This shell closes the bottom, nose and tail of a small tracked mine robot, between side walls 246.96 mm apart, and carries about 5 kg of equipment in wet and dust; five are needed a year. From a datum on the ground under its middle (x across, y rearward, z up), its underside is at z 48 and its upright ends at y ±296 meet the deck at z 154, while the ground, with the sprung road wheels pushed up to their stops, can reach z 30 at y −243, 54 at −296, 45 at 243 and 65 at 276. The nose takes 19 mm bushings at (±84, z 116) and an 18 mm bush at (0, z 134), with flanges up to 40 across and four screws each on a 14.5 radius; the tail takes 22, 16 and 8 mm fittings at x 0, 32 and −32, z 125; M4 floor fixings lie at (±74, −50), (±74, 70), (±19.5, 103), (±19.5, 147), (±33, 166), (±33, 194), (±35.5, 209), (±35.5, 229), (0, 222), and, for parts also bolted at the nose, (−16, −135), (12, −135), (−58, −88).

One 1.21 mm steel sheet with four bends makes floor, nose and tail, so no weld crosses the wet underside. Laser cutting places every hole from one program, and no tool has to be paid off over five pieces.

The ends slope from y ±243 up to z 91. A square nose at z 48 would hit ground that reaches 54 there; with the slope the underside stays 18 above the ground line at y −243 and 3 above it at y 243. Both ends are alike. Above z 91 the nose is upright for 62, which gives the 40 mm bushing flanges a flat seat.

The top edges stop 0.7 below z 154, so that the deck's edge rests on them for a corner weld. Twelve 4 mm holes take pressed-in M4 studs. Five fixings have 4.5 holes; the three for parts also bolted at the nose have 5.5, for the play they need. The sheet is painted after welding.

CAD program (build123d, mm):

```python
"""Belly."""

from math import atan2, cos, degrees, pi, radians, sin
from build123d import *

SIDES = (1, -1)  # left, right
LIGHT = 0.91
THIN = 1.21
THICK = 1.52
STEEL_R = 1.5
CLEAR = {3: 3.4, 4: 4.5, 5: 5.5, 6: 6.6}
STUD_HOLE = 4
HULL_X, HULL_Y, BELLY_Z, DECK_Z = 125, 296, 48, 178
BELLY_Y, DECK_Y, CHIN_Z, BROW_Z = 243, 267, 91, 154  # where the end chamfers begin and end
WALL_X = HULL_X - THICK
NOSE_Y = -HULL_Y + THIN
HOUSING_L = 32
HOUSING_X = WALL_X - HOUSING_L
GEARBOX_W = 44
BRACKET_X = HOUSING_X - GEARBOX_W
BRACKET_Y = (200, 238)
BRACKET_SCREWS = [(BRACKET_X - 12, y) for y in (BRACKET_Y[0] + 9, BRACKET_Y[1] - 9)]
ROD_X = 84
ROD_Z = 116
BUSHING_D = 19
BUSHING_BOLT_R = 14.5
TUBE_Z = 134
TUBE_BUSH_SPIGOT = 18
TUBE_BUSH_BOLT_R = 14.5
TRAY_END = -100
TRAY_LEG_X = (-68, -48)
TRAY_FOOT_SCREW = (sum(TRAY_LEG_X) / 2, TRAY_END + 12)
SLIDE_MOTOR_Y = -119
SLIDE_FOOT_SCREWS = [(x, SLIDE_MOTOR_Y - 16) for x in (-16, 12)]
BRIDGE_STUDS = [(s * 74, y) for s in SIDES for y in (-50, 70)]
POLES = {"battery": 19.5, "ground": 6.5, "logic": -6.5, "drive": -19.5}
STRIP_Y = 166
FUSE_Y = 125
EAR_REACH = 22
STRIP_EAR = 33
BRANCH_Y = 194
DIODE_Y = 222
STUDS = BRIDGE_STUDS + [(POLES[p], FUSE_Y + t * EAR_REACH) for p in ("battery", "drive") for t in SIDES] + [(s * STRIP_EAR, y) for y in (STRIP_Y, BRANCH_Y) for s in SIDES]
PANEL_Z = 125
PANEL_X = 32
STOP_D = 22
SWITCH_D = 16
FLOOR_SCREWS = [(s * x, y) for s in SIDES for x, y in BRACKET_SCREWS] + SLIDE_FOOT_SCREWS + [TRAY_FOOT_SCREW]


def polar(r, angle, centre=(0, 0)):
    return centre[0] + r * cos(radians(angle)), centre[1] + r * sin(radians(angle))


def ring_of(r, count, start, centre=(0, 0)):
    return [polar(r, start + 360 * k / count, centre) for k in range(count)]


def bearing_to(point, origin=(0, 0)):
    return degrees(atan2(point[1] - origin[1], point[0] - origin[0]))


def outline(points, plane=Plane.XY):
    """A polygon; a third number rounds that corner."""
    corners = [p[:2] for p in points]
    area = sum(a[0] * b[1] - a[1] * b[0] for a, b in zip(corners, corners[1:] + corners[:1]))
    with BuildSketch(plane) as shape:
        Polygon(*(corners if area > 0 else corners[::-1]), align=None)
        for x, y, r in (p for p in points if len(p) == 3):
            fillet(shape.vertices().sort_by_distance((x, y, 0))[0], r)
    return shape.sketch


def folded(points, thickness, radius, plane):
    """The section of a bent sheet whose one face follows the points, with the metal on its left."""
    ways = [radians(bearing_to(b, a)) for a, b in zip(points, points[1:])]
    near, far = [], []
    for point, into, out in zip(points, ways[:1] + ways, ways + ways[-1:]):
        turn = (out - into + pi) % (2 * pi) - pi
        radii = [(), ()] if abs(turn) < 1e-9 else [(radius + thickness,), (radius,)][:: 1 if turn > 0 else -1]
        near.append((*point, *radii[0]))
        far.append((*polar(thickness / cos(turn / 2), degrees(into + turn / 2) + 90, point), *radii[1]))
    return outline(near + far[::-1], plane)


def facing(y):
    """Sketch x is the robot's x, sketch y its z; it faces the nose."""
    return Plane.XZ.offset(-y)


BUSHING_BOLTS = [p for s in SIDES for p in ring_of(BUSHING_BOLT_R, 4, 45, (s * ROD_X, ROD_Z))]
TUBE_BUSH_BOLTS = ring_of(TUBE_BUSH_BOLT_R, 4, 45, (0, TUBE_Z))
RODS = [(s * ROD_X, ROD_Z) for s in SIDES]

rim = BROW_Z - LIGHT * cos(atan2(DECK_Z - BROW_Z, HULL_Y - DECK_Y))  # the deck's edge rests here for a corner weld
rear = [(BELLY_Y, BELLY_Z), (HULL_Y, CHIN_Z), (HULL_Y, rim)]
with BuildPart() as belly:
    extrude(folded([(-y, z) for y, z in rear[::-1]] + rear, THIN, STEEL_R, Plane.YZ), WALL_X, both=True)
    with BuildSketch(facing(NOSE_Y)):
        for d, places in ((BUSHING_D + 0.4, RODS), (CLEAR[4], BUSHING_BOLTS), (TUBE_BUSH_SPIGOT + 0.4, [(0, TUBE_Z)]), (CLEAR[3], TUBE_BUSH_BOLTS)):
            with Locations(places):
                Circle(d / 2)
    extrude(amount=THIN, mode=Mode.SUBTRACT)
    with BuildSketch(facing(HULL_Y)):  # stop button, main switch and charging socket
        for d, x in ((STOP_D, 0), (SWITCH_D, PANEL_X), (8, -PANEL_X)):
            with Locations((x, PANEL_Z)):
                Circle((d + 0.3) / 2)
    extrude(amount=THIN, mode=Mode.SUBTRACT)
    with BuildSketch(Plane.XY.offset(BELLY_Z)):
        for d, places in ((STUD_HOLE, STUDS), (CLEAR[4], FLOOR_SCREWS[:4] + [(0, DIODE_Y)]), (CLEAR[5], FLOOR_SCREWS[4:])):
            with Locations(places):
                Circle(d / 2)
    extrude(amount=THIN, mode=Mode.SUBTRACT)

result = belly.part
```
